Design the body that carries gas between a KF40 vacuum port and a KF25 hose on one axis; 3,000 are needed a year. The KF25 sealing face may lie at most 45 mm from the KF40 one. The flanges are 55 and 40 mm across, with 3 mm rims and 15° backs for clamps. Recesses 41.2 and 26.2 mm across take centring-ring lips 2 mm high; the KF40 ring's bore is 40 mm. Behind the flanges the body may measure 44.5 and 28 mm at most, apart from a small root fillet at KF25. It sees full vacuum, 0.5 bar overpressure, water vapour, oil traces and 150 °C, plus clamps tightened dry to 1 N m and a 50 N side pull 100 mm beyond the KF25 face. Nothing between the recesses may trap condensate, conductance must reach 20 l/s, and mass must stay under 130 g.

The 28 mm limit behind the KF25 flange sets the passage: a 2 mm wall leaves a 24 mm bore, good for 23 l/s over 40 mm. From there the inside opens as a cone, so it drains either way up, and boring it out keeps the mass at 114 g.

I turn it in one piece from 304 bar, which leaves no weld to leak and needs no coating against water vapour. The outer cone starts at 42 mm, so its R1 fillet ends inside 44.5 mm. A straight 40 mm bore there would leave a 1 mm wall, so the bore closes to 38 mm at that height and the wall is 2 mm.

The side pull puts at most about 72 MPa in the neck wall beside the KF25 flange, against a yield of about 140 MPa for 304 at 150 °C; clamp stress is to be tested. Recesses are 2.5 mm deep, so the 2 mm lips clear both the floor and its R0.3 corner. Rims and recess mouths are rounded R0.4 to spare the seals.

CAD program (OpenSCAD, mm):

```openscad
// Reducer body.

$fn = 180;

LENGTH = 40; // face to face
RIM = 3;
BACK_ANGLE = 15;
RECESS_DEPTH = 2.5;
KF25_D = 40;
KF25_RECESS_D = 26.2;
KF40_D = 55;
KF40_RECESS_D = 41.2;
NECK_D = 28;
NECK_Z = 32.5; // where the cone meets the neck
FOOT_D = 42; // where the cone meets the KF40 back
WALL = 2; // radial, at the neck and the foot; the cone between them thickens to 2.8
BORE_Z = 29.5; // where the inner cone meets the straight KF25 bore
KF40_BORE_D = 40; // the inner cone flares to the centring ring's bore
FOOT_R = 1;
NECK_R = 1.2;
EDGE_R = 0.4; // rims and mouths of the recesses
FLOOR_R = 0.3; // corner of each recess, below the centring ring's lip
BORE_R = 0.2; // ends of the bore
ARC_STEPS = 10; // segments in each rounded corner
BACK_SLOPE = tan(BACK_ANGLE);
FOOT_Z = RIM + (KF40_D - FOOT_D) / 2 * BACK_SLOPE;
NECK_TOP_Z = LENGTH - RIM - (KF25_D - NECK_D) / 2 * BACK_SLOPE;
KF25_BORE_D = NECK_D - 2 * WALL;

// Corners of the wall: [diameter, z, fillet radius]
OUTSIDE = [
    [KF40_D, 0, EDGE_R],
    [KF40_D, RIM, EDGE_R],
    [FOOT_D, FOOT_Z, FOOT_R],
    [NECK_D, NECK_Z, 0],
    [NECK_D, NECK_TOP_Z, NECK_R],
    [KF25_D, LENGTH - RIM, EDGE_R],
    [KF25_D, LENGTH, EDGE_R],
];
KF40_RECESS = [
    [KF40_RECESS_D, 0, EDGE_R],
    [KF40_RECESS_D, RECESS_DEPTH, FLOOR_R],
    [KF40_BORE_D, RECESS_DEPTH, BORE_R],
];
INNER_CONE = [
    [FOOT_D - 2 * WALL, FOOT_Z, 0],
    [KF25_BORE_D, BORE_Z, 0],
];
KF25_RECESS = [
    [KF25_BORE_D, LENGTH - RECESS_DEPTH, BORE_R],
    [KF25_RECESS_D, LENGTH - RECESS_DEPTH, FLOOR_R],
    [KF25_RECESS_D, LENGTH, EDGE_R],
];

function reversed(list) = [for (i = [len(list) - 1 : -1 : 0]) list[i]];

function unit(v) = v / norm(v);

function point(corner) = [corner[0] / 2, corner[1]];

// Points of the arc that rounds corner p between its neighbours a and b
function fillet(a, p, b, r) =
    let (
        u = unit(a - p),
        v = unit(b - p),
        half = acos(u * v) / 2,
        centre = p + unit(u + v) * r / sin(half),
        start = p + u * r / tan(half) - centre,
        from = atan2(start[1], start[0]),
        sweep = (cross(p - a, b - p) > 0 ? 1 : -1) * (180 - 2 * half)
    )
    [for (i = [0 : ARC_STEPS])
        let (angle = from + sweep * i / ARC_STEPS)
        centre + r * [cos(angle), sin(angle)]];

module wall(corners) {
    n = len(corners);
    polygon([
        for (i = [0 : n - 1])
            let (
                p = point(corners[i]),
                r = corners[i][2],
                a = point(corners[(i + n - 1) % n]),
                b = point(corners[(i + 1) % n])
            )
            each (r > 0 ? fillet(a, p, b, r) : [p])
    ]);
}

rotate_extrude()
    wall(concat(OUTSIDE, reversed(concat(KF40_RECESS, INNER_CONE, KF25_RECESS))));
```
